The little finger of a robotic hand turns on this fork, from straight to 95° flexed: its tongue is 11.8 mm wide and 5.7 mm in radius, and its 2 mm axle runs in two ball bearings, 5 mm outside and 2.5 wide, with tendon pulleys beyond them whose inner faces stand 8.8 mm from the middle. From the axle's centre, the palm block's face lies 14 mm back, turned 13° for the finger's splay, with a socket 16.2 wide, 6.1 high and 15.2 deep, centred 1.2 mm toward the back and crossed by two M2.5 screws 11 mm in and 5 mm off centre; the flexor leaves it 4 mm to the palm side and the extensor 4.3 mm to the back. The finger stops on a 45° mitre in front and on a flat 1.5 mm behind the axle at its back, the flexor pulls up to 59 N, two side cords branch from the extensor to the pulleys, an elastic thread is anchored at each side, and five are needed yearly.

Splay, socket and tendon paths meet in one small piece, so it is a resin print, with the bearing seats reamed in line afterwards.

The fork is 17 mm wide with a 12 mm gap. That leaves cheeks of 2.5 mm, just the bearings' width, and 0.3 mm to each outer pulley. The plug is 6 mm thick and stands 13° askew. It is split by a 4 mm gap, and each half takes one of the block's screws.

On the palm side the body is cut back along a line 140° from the finger's direction. The finger's 45° mitre meets it after 95°. A flat 1.5 mm behind the axle stops extension.

Grooves 2.6 mm wide lead both tendons. A cross hole 9 mm behind the axle takes a 1 mm steel pin that keeps the flexor from lifting out toward the palm. Slanting 1.2 mm eyes lead the side cords out to their pulleys, and another cross hole of 1.2 mm anchors the elastic threads.

The model, in CadQuery:

```python
"""Little knuckle. The fork of a finger's base joint; its plug stands askew by the finger's splay."""

from math import radians, tan
import cadquery as cq

LINK_W, LINK_H, LINK_ROUND, RIDGE_BEVEL = 17, 15, 3, 1.8
EYE_R = 5.7
EYE_PLAY = 0.3
RIDGE_LAP = 1.5
FORK_GAP = 12
GROOVE_W = 2.6
PIN_D = 1
KNUCKLE_PIN = (-9, 5.3)
BEARING_D = 5
EDGE = 0.2
KNUCKLE_L = 14
KNUCKLE_TOP = 6.8
KNUCKLE_FLOOR = 3.2
BAND_EYE = (-10, 1.5)
SLIP_EYE = (-13, -9)
PLUG_W, PLUG_T, PLUG_L, PLUG_SLOT, PLUG_Z = 16, 6, 15, 4, -1.2
BLOCK_BACK = -6.5
BLOCK_SCREWS = [(-5, -11), (5, -11)]
EXTENSOR_Z = -4.3
MCP_RANGE = (0, 95)
TENDON_D = 0.4
CORD_HOLE = 1.2
FIT = 0.2
GLUE = 0.1
PRESS = 0.02
CLEAR = {2: 2.4, 2.5: 2.9, 3: 3.4, 4: 4.5, 5: 5.5}  # ISO 273, medium
SIDES = (-1, 1)


def boss(d, start, end):
    """A round boss from one point to another."""
    run = cq.Vector(*end) - cq.Vector(*start)
    return cq.Solid.makeCylinder(d / 2, run.Length, cq.Vector(*start), run)


def link_section():
    """Bevelled on the back, rounded on the palm's side."""
    return (
        cq.Sketch()
        .rect(LINK_W, LINK_H)
        .vertices(">Y")
        .fillet(LINK_ROUND)
        .reset()
        .vertices("<Y")
        .chamfer(RIDGE_BEVEL)
        .reset()
    )


def cut_fork(body, y):
    """The fork round the axle at y: two cheeks, each with a bearing seat."""
    body = body.cut(boss(2 * (EYE_R + EYE_PLAY), (-FORK_GAP / 2, y, 0), (FORK_GAP / 2, y, 0)))
    body = body.cut(boss(BEARING_D - PRESS, (-LINK_W, y, 0), (LINK_W, y, 0)))
    for s in SIDES:
        body = body.cut(
            cq.Solid.makeCone(
                BEARING_D / 2 + EDGE,
                BEARING_D / 2 - EDGE,
                2 * EDGE,
                cq.Vector(s * LINK_W / 2, y, 0),
                cq.Vector(-s, 0, 0),
            )
        )
    return body


def cut_grooves(body, floor, length):
    """For the flexor and the extensor."""
    grooves = (
        cq.Sketch()
        .push([(0, s * LINK_H / 2) for s in SIDES])
        .rect(GROOVE_W, LINK_H - 2 * floor)
        .reset()
        .vertices()
        .fillet(0.8)
        .reset()
    )
    return body.cut(cq.Workplane("XZ").placeSketch(grooves).extrude(length, both=True))


def knuckle_seat(splay):
    """The block's end face, seen from the knuckle's axle."""
    return cq.Plane(cq.Location((0, -KNUCKLE_L, 0), (0, 0, -splay)))


def slip_eye(side):
    """From the knuckle's back groove out through its side: it leads a side slip onto its outboard pulley."""
    return [(x, y, EXTENSOR_Z) for x, y in zip((0, side * (LINK_W / 2 + TENDON_D)), SLIP_EYE)]


splay = 13  # in degrees

seat, half = knuckle_seat(splay), LINK_H / 2
mitre = -KNUCKLE_TOP / tan(radians(135 - MCP_RANGE[1]))

knuckle = (
    cq.Workplane("YZ")
    .circle(EYE_R)
    .extrude(LINK_W, both=True)
    .polyline([
        (-2 * KNUCKLE_L, BLOCK_BACK + FIT),
        (-RIDGE_LAP, BLOCK_BACK + FIT),
        (-RIDGE_LAP, 0),
        (0, 0),
        (mitre, KNUCKLE_TOP),
        (-2 * KNUCKLE_L, KNUCKLE_TOP),
    ])
    .close()
    .extrude(LINK_W, both=True)
    .polyline([
        (-RIDGE_LAP, -half + 2 * EYE_PLAY),
        (-RIDGE_LAP, 0),
        (mitre, BLOCK_BACK + FIT),
    ])
    .close()
    .extrude(LINK_W, both=True)
)
knuckle = knuckle.intersect(
    cq.Workplane("XZ").placeSketch(link_section()).extrude(3 * KNUCKLE_L, both=True)
)
knuckle = knuckle.intersect(
    cq.Workplane(seat).box(4 * LINK_W, 3 * KNUCKLE_L, 4 * LINK_H, centered=(True, False, True))
)
knuckle = cut_fork(knuckle, 0)

plug = (
    cq.Sketch()
    .push([(s * (PLUG_W + PLUG_SLOT) / 4, 1 - PLUG_L / 2) for s in SIDES])
    .rect((PLUG_W - PLUG_SLOT) / 2, PLUG_L + 2)
    .reset()
    .vertices()
    .fillet(1)
    .reset()
    .push(BLOCK_SCREWS)
    .circle(CLEAR[2.5] / 2, mode="s")
    .reset()
)
knuckle = knuckle.union(
    cq.Workplane(seat).workplane(offset=PLUG_Z).placeSketch(plug).extrude(PLUG_T / 2, both=True)
)

knuckle = cut_grooves(knuckle, KNUCKLE_FLOOR, 2 * KNUCKLE_L)
for d, (y, z) in ((CORD_HOLE, BAND_EYE), (PIN_D + GLUE, KNUCKLE_PIN)):
    knuckle = knuckle.cut(boss(d, (-LINK_W, y, z), (LINK_W, y, z)))
for s in SIDES:
    knuckle = knuckle.cut(boss(CORD_HOLE, *slip_eye(s)))

result = knuckle
```
